To stop a shaker at a fixed place, its controller must see when the crank passes one angle. This part turns with the crank's counterweight and interrupts a slotted light barrier.

Datum: a point on the counterweight's flat underside, midway between two M3 threads; x runs along the threads towards the barrier, z up.

- Threads at x=±10. The counterweight is round, 55 mm across, centred on the datum.
- Barrier slot: z=-3 to +1, mouth at x=43, floor at x=52; the floor is turned 32° from square to x.
- Reach at least 4 mm past the mouth without touching the floor.
- The fixed base lies at z=-6.5; screw heads must clear it.
- Up to 500 rpm about the crank's axis, at x=-25.5, y=-44.2.
- 2,000 a year, indoors, occasional damp.

A flat strip under the counterweight is enough, since the slot lies just below that face. It is laser-cut from 1 mm DC01 steel, tumbled and zinc-plated.

At 1 mm thick it runs from z=0 to -1, which leaves 1 mm to the upper jaw and 2 mm to the lower. An M3 pan head below it reaches z=-3.4, so 3.1 mm remains above the base.

The strip ends at x=49, 6 mm past the slot's mouth. The floor stands askew, so one corner comes nearest; a 3 mm corner radius leaves nearly 2 mm there. Two 3.4 mm holes, 20 apart, fix its direction. The width of 8 mm leaves 2.3 mm of steel on each side of them.

CAD program (build123d, mm):

```python
"""Index flag. Drawn from its lower face up: z = 0 here is z = -1 from the counterweight's underside; x and y are the same."""

from build123d import *

FLAG_REACH = 45
FLAG_W = 8
FLAG_T = 1
FLAG_SCREWS = [(-10, 0), (10, 0)]
size = (FLAG_REACH + 20, FLAG_W)
corner = 3
thickness = FLAG_T
holes = {3.4: FLAG_SCREWS}
middle = (FLAG_REACH / 2 - 6, 0)

with BuildPart() as flat:
    with BuildSketch():
        with Locations(middle):
            RectangleRounded(*size, corner)
        for d, places in holes.items():
            with Locations(*places):
                Circle(d / 2, mode=Mode.SUBTRACT)
    extrude(amount=thickness)

result = flat.part
```
